Close the round recess under a drone motor, so that the cap can be pried out to reach the motor's screws but stands a 4 N pull.

Origin: motor axis, at the underside of the seat's floor; x points away from the landing leg. The recess is 5 deep; 3 mm down, it is 16.2 mm across and centred at (0.4, -0.15). Screw heads, 3.8 across and 0.7 high, sit at (-5.5, 0) and (2.75, ±4.76). A well 6.6 across hangs 1.6 down in the middle, and a 1.13 mm antenna cable must pass below it. That cable rises out of the leg along y = -0.26. The leg's throat is 8.5 wide there, and its cover stands at x = -9.6.

Two windows pierce the floor at x = -0.4, each 3.35 wide, from 5.8 to 7.45 either side of the x axis. Outside each is a ledge whose top is 4.2 above the origin. 500,000 a year.

The cable sets the height. Well and cable need 1.6 + 1.13 = 2.73 mm, so four posts, 1.2 mm across, hold the plate 2.8 mm below the floor. They stand at (±5.5, ±4), clear of the screw heads.

Two hooks reach up through the windows and catch on the ledges, 7 mm above the plate. That length makes them gentle: at 0.95 mm thick, bending back 0.45 mm strains them by 1.5 × 0.95 × 0.45 / 7² = 1.3%, which PC-ABS stands. They narrow from 3.2 to 2.2 mm at the tip. The barbs' holding faces slope 25 degrees, so a firm pull releases them; I estimate 5 to 12 N, to be tested.

The plate is 1.05 mm thick and 15.8 mm across, with a tail that fills the leg's throat to just short of its cover. A 2.4 mm slot in the tail lets the cable turn in, and gives a tool its hold. It is injection moulded, with slides for the undersides of the barbs.

CAD program (build123d, mm):

```python
"""Motor cap. z = 0 is the plate's upper face, 2.8 below the brief's origin; the axes point the same way."""

import math
from build123d import *

PLAN_Z, DRAFT, WALL = 48, 1.4, 1.0
CORE_DRAFT = 1
SEAM = 0.15
LEAN = 5  # the motor's axis leans toward the root
RIM_Z = 43.9
SEAT_R = 9.9
SEAT_DEEP = 4
SEAT_FLOOR = 1.2
RECESS_R, RECESS_X = 8.15, -0.3  # for the cap under the motor
LEG_TURN = 202
LEG_OUT = 15.2
LEG_HALF = 4.5
LEG_FLARE = 20
LEG_STEP_Z = 31.2
ROOM_FLARE = 23
HEEL_H = 1.3
COVER_T = 1.05
CAP_ROOM = 2.8  # between the seat's floor and the cap
CAP_TAIL_U, CAP_SLOT_U, CAP_SLOT_W = 9.9, 4.6, 2.4  # its tail ends just short of the leg's cover
HOOK_X, HOOK_R, HOOK_T, HOOK_W = -0.4, 7.4, 0.95, (3.2, 2.2)  # two hooks, mirrored about the x axis, that narrow to their tips
BARB, BARB_SLOPE, LEDGE_H = 0.5, 25, 3  # the cap holds 5 to 12 N, and is pried out at its slot to reach the motor's screws
POST_D, POST_PITCH = 1.2, (11, 8)
MOTOR_TURN = LEG_TURN - 180  # one lug points at the leg, and the cap's hooks stand beside the other two
RIM = Pos(0, 0, RIM_Z) * Rot(0, LEAN, 0)
FLOOR = RIM * Pos(0, 0, -SEAT_DEEP)
MOTOR = FLOOR * Rot(0, 0, MOTOR_TURN)
CAP_DROP = SEAT_FLOOR + CAP_ROOM
HOOK_CATCH = CAP_DROP + LEDGE_H
CAP = MOTOR * Pos(0, 0, -CAP_DROP)


def tan(degrees):
    return math.tan(math.radians(degrees))


def spot(place, x=0, y=0, z=0):
    return (place * Pos(x, y, z)).position


def inset(z):
    """How far the draft has drawn the skin in at this height."""
    return (PLAN_Z - z) * tan(DRAFT)


def leg_outline(z, wall, u_in, flare=LEG_FLARE):
    """The leg's trapezoid at this height, a wall inside the skin, from the outer face in to u_in."""
    u_out = LEG_OUT - inset(z) - wall
    narrow = LEG_HALF - (inset(z) + wall) * tan(45 - LEG_FLARE / 2)
    wide = narrow + (u_out - u_in) * tan(flare)
    return [(u_out, -narrow), (u_out, narrow), (u_in, wide), (u_in, -wide)]


def leg_room(z, u_in, play=0.0):
    """The inside of the leg, below its step."""
    return leg_outline(z, WALL + play, u_in, ROOM_FLARE)


def leg_throat(z, u_in, play=0.0):
    """The inside above the step: no wider than at the heel, so that its core draws down through the leg."""
    return leg_room(HEEL_H, u_in, play + (z - LEG_STEP_Z) * tan(CORE_DRAFT))


level = spot(CAP).Z
middle, seat_axis = spot(CAP.inverse(), RECESS_X, 0, level), spot(CAP.inverse(), 0, 0, level)
toward_leg = Pos(seat_axis.X, seat_axis.Y) * Rot(0, 0, LEG_TURN - MOTOR_TURN)
with BuildPart() as hooks:
    with BuildSketch(Plane.YZ):
        crest, back = HOOK_CATCH + BARB * tan(BARB_SLOPE), HOOK_R - HOOK_T
        tip = crest + 1.1
        Polygon((back, 0), (HOOK_R, 0), (HOOK_R, HOOK_CATCH), (HOOK_R + BARB, crest), (HOOK_R + BARB, crest + 0.15),
                (HOOK_R - 0.1, tip), (back + 0.1, tip), (back, HOOK_CATCH), align=None)
        mirror(about=Plane.YZ)
    extrude(amount=HOOK_W[0], both=True)
    with BuildSketch(Plane.XZ):
        wide, narrow = (width / 2 for width in HOOK_W)
        Polygon((-wide, 0), (wide, 0), (narrow, tip), (-narrow, tip), align=None)
    extrude(amount=SEAT_R, both=True, mode=Mode.INTERSECT)
with BuildPart() as cap:
    with BuildSketch() as outline:
        with Locations((middle.X, middle.Y)):
            Circle(RECESS_R - 0.25)
        with Locations(toward_leg):
            Polygon(*leg_throat(level, 4, 2 * SEAM), align=None)
            with Locations((CAP_TAIL_U, 0)):
                Rectangle(LEG_OUT, 2 * SEAT_R, align=(Align.MIN, Align.CENTER), mode=Mode.SUBTRACT)
            with Locations((CAP_SLOT_U, 0)):  # the antenna cable turns through this slot
                RectangleRounded(LEG_OUT, CAP_SLOT_W, 0.8, align=(Align.MIN, Align.CENTER), mode=Mode.SUBTRACT)
        fillet(outline.vertices().filter_by(lambda v: abs(spot(toward_leg.inverse(), v.X, v.Y).X - CAP_TAIL_U) < 0.01), 0.4)
    extrude(amount=-COVER_T)
    with BuildSketch():  # posts that stand on the seat's floor
        with GridLocations(*POST_PITCH, 2, 2):
            Circle(POST_D / 2)
    extrude(amount=CAP_ROOM, taper=2)
    with Locations((HOOK_X, 0)):
        add(hooks.part)

result = cap.part
```
